- Joins a hand lever to the push rod of an over-centre latch on a drone's folding arm.
- The lever has two ears, bored 9 mm. Their outer faces are 20 mm apart, with a 6.2 mm slot between them.
- The rod is M5 threaded stock and comes into the slot square to the pin, toward its axis. It pushes with up to 1,400 N as the latch passes centre.
- The rod is screwed into a part at its far end. To set the latch it is turned in place by any amount, and must then be locked, with access only from the ears' outer sides.
- Pin and rod swing together through about 130 degrees in the ears at each fold.
- Outdoors, greased. 800 a year.

The pin must turn in the ears, seat the rod and lock it. I turn it from 420 stainless, toughen it and grind it to 8.96, which leaves 0.04 play in the bores. It is 20 long, flush with the ears, and blackened.

A threaded cross hole would fight the thread at the rod's far end. So the hole is plain, 5.1 wide, and ends 2.5 past the axis. The rod bottoms there and can be turned without steps. Its end then bears with 1,400 N on about 13 mm² inside its thread, or 110 MPa, with 2 mm of steel behind it.

An M3 thread runs through the pin lengthwise. A screw from each end presses on the rod and locks it, and both are reached from outside. Each ear bears on 6.9 mm of pin, so the pressure there is only about 11 MPa.

The part in FreeCAD (millimetres):

```python
"""Link pin. Turns in the lever's ears. The link bottoms in its cross hole, and a screw from each end locks it there."""

import FreeCAD as App
import Part
from FreeCAD import Vector

EDGE_BREAK = 0.3
BARREL_D = 9
PIN_PLAY = 0.04
HANDLE_HALF = 10
LINK_HOLE = 5.1
LINK_SEAT = 2.5


def bore(shape, places, out, d, depth):
    """Holes from faces that look toward 'out'."""
    for p in places:
        shape = shape.cut(Part.makeCylinder(d / 2, depth, p, out * -1))
    return shape


pin = Part.makeCylinder((BARREL_D - PIN_PLAY) / 2, 2 * HANDLE_HALF, Vector(0, 0, -HANDLE_HALF))
pin = pin.makeChamfer(EDGE_BREAK, [e for e in pin.Edges if isinstance(e.Curve, Part.Circle)])
pin = bore(pin, [Vector(0, 0, HANDLE_HALF)], Vector(0, 0, 1), 3, 2 * HANDLE_HALF)
pin = bore(pin, [Vector(BARREL_D, 0, 0)], Vector(1, 0, 0), LINK_HOLE, BARREL_D + LINK_SEAT)

result = pin
Part.show(result)
```
